The thumb of a robot hand swings on a planetary reducer whose internal gear stands still. That gear is the part wanted here; it also supports the thumb's link. Heights run along the swing axis.

- It sits in an aluminium drum bored 15.8 mm, with a 0.7 mm wall, between heights −6.8 and 1.4.
- Planets: module 0.3, 18 teeth, pressure angle 25°, profile shift −0.45, on a radius of 4.05 mm. Two sets, at −5.1 to −2.7 and −1 to 1.4.
- 45 teeth are needed.
- It must hold 0.43 Nm without turning in the drum.
- The link enters from the −6.8 end with a spigot of 14.56 mm that reaches to −5.2 and has a 0.3 mm chamfer at its end. It turns slowly through 120° and bears 51 N sideways.
- Greased, indoors; five a year.

Gear and bearing have to share one centre, so both are in one piece. Seat, journal and pilot bore are turned in one holding in 42CrMo4, and the 45 teeth are broached right through.

The journal is the mouth of the same ring, bored to 14.6 mm for 1.9 mm. It is wider than the tooth roots, so the broach passes and the spigot enters freely. The spigot bears in it over 1.3 mm, and the load there is small: 51 N / (14.56 × 1.3) = 2.7 MPa.

The drum leaves no room for pins or screws. The ring is 15.85 mm outside and held by its press fit alone. With 0.05 mm of interference the two thin walls press on each other with about 16 MPa, which at a friction of 0.12 holds some 6 Nm, far over 0.43 Nm. Behind the teeth the wall is 0.94 mm. A small chamfer at the inner end starts the ring squarely in the drum.

CAD program (CadQuery, mm):

```python
"""Swing ring. The fixed internal gear of the swing drive; its mouth is the journal bearing of the swing link."""

from math import acos, cos, degrees, pi, radians, sin, tan
import cadquery as cq

RING_GRIP = 0.05  # the swing ring over its seat
FINE_BACKLASH = 0.01
RING = (0.3, 45, -0.45, 25, 13.97, FINE_BACKLASH)
RING_TIP_D = 12.95
RING_Z = (-4.9, 1.4)
DRUM_Z = (-6.8, 7.1)
SWING_RING_D = 15.8
SWING_JOURNAL = 14.6


def polar(r, angle):
    return r * cos(radians(angle)), r * sin(radians(angle))


def pitch_r(gear):
    return gear[0] * gear[1] / 2


def base_r(gear):
    return pitch_r(gear) * cos(radians(gear[3]))


def half_tooth(gear, r, backlash):
    """Half a tooth's thickness at radius r, in radians."""
    module, _, shift, pressure, *_ = gear
    angle, there = radians(pressure), acos(base_r(gear) / r)
    return (module * (pi / 2 + 2 * shift * tan(angle)) - backlash) / (2 * pitch_r(gear)) + tan(angle) - angle - tan(there) + there


def ring_flanks():
    """Involute teeth as three-point arcs, two to a tooth; tooth 0 points along +X."""
    count, outside = RING[1], RING[4]
    low = RING_TIP_D / 2
    radii = (low, (2 * low + outside / 2) / 3, outside / 2)
    widths = [degrees(half_tooth(RING, q, -RING[5])) for q in radii]
    runs = []
    for k in range(count):
        for way in (-1, 1):
            flank = [polar(q, k * 360 / count + way * w) for q, w in zip(radii, widths)]
            runs.append(flank if way < 0 else flank[::-1])
    return runs


bottom = cq.Workplane("XY", origin=(0, 0, DRUM_Z[0]))
height = RING_Z[1] - DRUM_Z[0]

body = bottom.circle((SWING_RING_D + RING_GRIP) / 2).extrude(height).faces(">Z").edges().chamfer(0.2)

first, *others = ring_flanks()
teeth = bottom.moveTo(*first[0]).threePointArc(first[1], first[2])
for start, middle, end in others:
    teeth = teeth.lineTo(*start).threePointArc(middle, end)
teeth = teeth.close().extrude(height)

journal = bottom.circle(SWING_JOURNAL / 2).extrude(RING_Z[0] - DRUM_Z[0])

result = body.cut(teeth).cut(journal)
```
